A servo of 6.5 N m rated and 13 N m peak, at up to 28 rpm, drives a robot's shoulder through this gear, which meshes with a 57-tooth wheel of module 1.5, 6 mm wide, at 57 mm centres. Along the axis from the wheel's inner face, a ball bearing of 15 by 21 by 4 mm sits at -4.2 to -0.2 mm and a bronze bush of 8 mm bore at 7 to 10 mm, with a cover close beyond 10 mm; the servo's shaft comes from the inner side with 28 serrations, 9.75 mm over the tips, up to 0, and a plain 8 mm nose up to 2 mm. That shaft tolerates only about 40 N of side load and may lie a few hundredths off centre. The mesh is greased, and 80 gears are needed a year.

The centres leave (2 × 57 / 1.5) - 57 = 19 teeth. At peak they push with 13,000 / (14.25 × cos 20°) = 971 N, far beyond the servo's 40 N, so the gear runs on its own two journals: 15 mm in the ball bearing and 7.96 mm in the bush. The teeth lie midway, and each support takes about half.

The servo's shaft only turns it. The broached serration has 0.04 mm of play on each flank, so a shaft slightly off centre doesn't load its bearing. That costs 1.2 degrees of play at the pinion. Behind the broach the bore runs on to 2.7 mm, which clears the nose and gives the chips room.

Flank pressure at rated torque is about 190 × 2.5 × √(456 / (6 × 28.5) × 4/3) = 900 MPa. That calls for case-hardened 16MnCr5. The blank is turned, broached and hobbed, then hardened, and both journals are ground. Small collars leave 0.4 mm of end play between bearing and bush.

The part in CadQuery (millimetres):

```python
"""Shoulder pinion."""

import math
import cadquery as cq

MODULE = 1.5
GEAR_W = 6
BACKLASH = 0.1
SHOULDER_TEETH = (57, 19)
GEAR_ROOT = 0.35
PINION_STUB = (7.96, 3.5)
PINION_JOURNAL_L, PINION_SHOULDER, PINION_COLLAR = 4.7, (16.6, 0.2), (11, 0.6)  # each pinion lies between a ball bearing and the bush, with 0.4 of end play
SERRATION_TEETH = 28
SERRATION_D = 9
SERRATION_HUB = (8.4, 9.9)
SERRATION_FLOAT, SERRATION_END, SERRATION_BORE = 0.04, 0.5, (8.45, 2.7)  # play on each flank; the bore runs on past the broach, as room for its chips
BEARINGS = {"6805": (25, 37, 7), "6804": (20, 32, 7), "6902": (15, 28, 7), "6702": (15, 21, 4)}


def polar(r, angle):
    return r * math.cos(math.radians(angle)), r * math.sin(math.radians(angle))


def gear_outline(teeth, z):
    """Involute teeth at 20 degrees, one of them on +x."""
    pitch, angle = MODULE * teeth / 2, math.radians(20)
    base, root, tip = pitch * math.cos(angle), pitch - 1.25 * MODULE, pitch + MODULE
    involute = lambda a: math.tan(a) - a
    half = lambda r: math.degrees((math.pi * MODULE / 2 - BACKLASH) / (2 * pitch) + involute(angle) - involute(math.acos(min(base / r, 1))))
    low = max(base, root + 0.3 * MODULE)
    radii, foot = [low + (tip - low) * k / 4 for k in range(5)], half(low) + math.degrees(0.1 * MODULE / root)
    sketch = cq.Workplane("XY", origin=(0, 0, z)).moveTo(*polar(root, -foot))
    for k in range(teeth):
        a = 360 * k / teeth
        up, down = [polar(r, a - half(r)) for r in radii], [polar(r, a + half(r)) for r in radii[::-1]]
        sketch = (
            sketch.lineTo(*up[0])
            .spline(up[1:], includeCurrent=True)
            .threePointArc(polar(tip, a), down[0])
            .spline(down[1:], includeCurrent=True)
            .lineTo(*polar(root, a + foot))
        )
        if k < teeth - 1:
            sketch = sketch.lineTo(*polar(root, a + 360 / teeth - foot))
    return sketch.close()


def serration(root, tip, play=0):
    """The corners of a serrated shaft, with gaps of 60 degrees; with play on each flank, the hole in its hub."""
    flank, pitch = math.radians(30), math.pi * SERRATION_D / SERRATION_TEETH
    half_gap = lambda d: math.degrees((pitch / 2 + (d - SERRATION_D) * math.tan(flank) - 2 * play / math.cos(flank)) / d)
    return [polar(d / 2, 360 * k / SERRATION_TEETH + s * half_gap(d)) for k in range(SERRATION_TEETH) for d, s in ((tip, -1), (root, -1), (root, 1), (tip, 1))]


teeth = SHOULDER_TEETH[1]
edge = 0.3
(shoulder, rise), (collar, height) = PINION_SHOULDER, PINION_COLLAR
top = GEAR_W + PINION_STUB[1]
journal_r, stub_r, tip_r = BEARINGS["6702"][0] / 2, PINION_STUB[0] / 2, MODULE * (teeth + 2) / 2
bore_r, bore_end = SERRATION_BORE[0] / 2, SERRATION_BORE[1]
hole_r = 5 / 2

# (radius, z) corners
outer = [
    (journal_r - edge, -PINION_JOURNAL_L),
    (journal_r, -PINION_JOURNAL_L + edge),
    (journal_r, -rise),
    (shoulder / 2, -rise),
    (shoulder / 2 + rise, 0),
    (tip_r - edge, 0),
    (tip_r, edge),
    (tip_r, GEAR_W - edge),
    (tip_r - edge, GEAR_W),
    (collar / 2 + height, GEAR_W),
    (collar / 2, GEAR_W + height),
    (stub_r + GEAR_ROOT, GEAR_W + height),
    (stub_r, GEAR_W + height + GEAR_ROOT),
    (stub_r, top - edge),
    (stub_r - edge, top),
]
inner = [
    (bore_r + edge, -PINION_JOURNAL_L),
    (bore_r, -PINION_JOURNAL_L + edge),
    (bore_r, bore_end),
    (hole_r + edge, bore_end),
    (hole_r, bore_end + edge),
    (hole_r, top - edge),
    (hole_r + edge, top),
]

blank = cq.Workplane("XZ").polyline(outer + inner[::-1]).close().revolve(360, (0, 0), (0, 1))

toothed = gear_outline(teeth, -PINION_JOURNAL_L - 1).extrude(PINION_JOURNAL_L + top + 2)

broach = (
    cq.Workplane("XY", origin=(0, 0, -PINION_JOURNAL_L))
    .polyline(serration(*SERRATION_HUB, SERRATION_FLOAT))
    .close()
    .extrude(PINION_JOURNAL_L + SERRATION_END)
)

result = blank.intersect(toothed).cut(broach)
```
